Halfway up a robot's body, something has to tie its plastic shells and electronics tray to the steel column. The column is two 30 mm square posts centred 62 mm either side of the middle, and the part lies against their back faces. The front shell's inner wall is about 139 mm either side; it is held by 3.5 mm tapping screws from behind at 128 mm, each next to a 4.2 mm locating peg at 119 mm, both about 1 mm above the part's centre line. The same screws clamp a plastic rib, which backs the seam between the shells, to the part's back face; the rib's flange runs just inside the shell's wall, with its inner face about 136.5 mm either side. The rear shell stands on M4 studs at 92 mm, and the tray takes M4 screws at 30 mm. A child gripping the shell's edge pulls with 30 N at the outer screws. It is indoors, painted with the frame, and 1,500 are needed a year.

All the fixings lie on nearly one line, so a plain strap is enough: S235, 270 × 16 × 4 mm, laser-cut and welded across both posts. Its ends stop about 4 mm short of the shell's wall, which leaves about 1.5 mm to the rib's flange.

The weak place is where the strap leaves the post, 51 mm inside the outer screw. A 30 N pull gives 30 × 51 / 42.7 mm³ = 36 MPa there, so 4 mm is ample. It also gives the M4 threads more than five turns, which lets the studs and tray screws go straight into the strap without nuts.

The outer screws pass through 4.5 mm holes. The pegs also have 4.5 mm holes, 0.3 mm over their size, so they stop the shell's fixings from turning while the screws are driven. The corners are rounded to 4 mm.

The model, in OpenSCAD:

```openscad
// Middle rail, drawn in its place in the robot: x from the middle, y backward from the posts' centres, z up from the floor.

$fn = 96;

WALL = 2.5;
FORM_DRAFT = 3;  // sides of the vacuum-formed shells
CLEAR = 4.5;
BLOCK_H = 11;
BLOCK_PEG_AT = 19.5;
BLOCK_PEG_HOLE = 4.5;
TUBE = 30;
RAIL_T = 4;
RAIL_W = 16;
RAIL_Z = 620;
RAIL_Y = TUBE / 2 + RAIL_T;
SPACER_X = 92;
TRAY_SCREW_X = 30;
SPLIT_Y = 26;  // seam between front and back
TORSO_SIDE = [[132, 455], [149, 740]];  // half width, height
SIDES = [0, 1];

// The torso's rim at the rail's height, and the way in from it, as [x, z]
run = TORSO_SIDE[1] - TORSO_SIDE[0];
rim = TORSO_SIDE[0] + run * (RAIL_Z - TORSO_SIDE[0][1]) / run[1];
inward = [-run[1], run[0]] / norm(run);

// A fixing block on a formed wall, depth inside the shell's rim
depth = SPLIT_Y - TUBE / 2;
block = rim + inward * (WALL + depth * tan(FORM_DRAFT)) - [0, RAIL_Z];
block_screw = block + inward * BLOCK_H;
block_peg = block + inward * BLOCK_PEG_AT;

module oblong(width, height, radius) {
    offset(r = radius)
        square([width - 2 * radius, height - 2 * radius], center = true);
}

module hole(at, diameter) {
    translate(at)
        circle(d = diameter);
}

module strap() {
    linear_extrude(RAIL_T)
        difference() {
            oblong(2 * round(block_screw[0] + 7), RAIL_W, 4);
            for (s = SIDES)
                mirror([s, 0]) {
                    hole(block_screw, CLEAR);
                    hole(block_peg, BLOCK_PEG_HOLE);
                    hole([SPACER_X, 0], 4);
                    hole([TRAY_SCREW_X, 0], 4);
                }
        }
}

translate([0, RAIL_Y, RAIL_Z])
    rotate([90, 0, 0])
        strap();
```
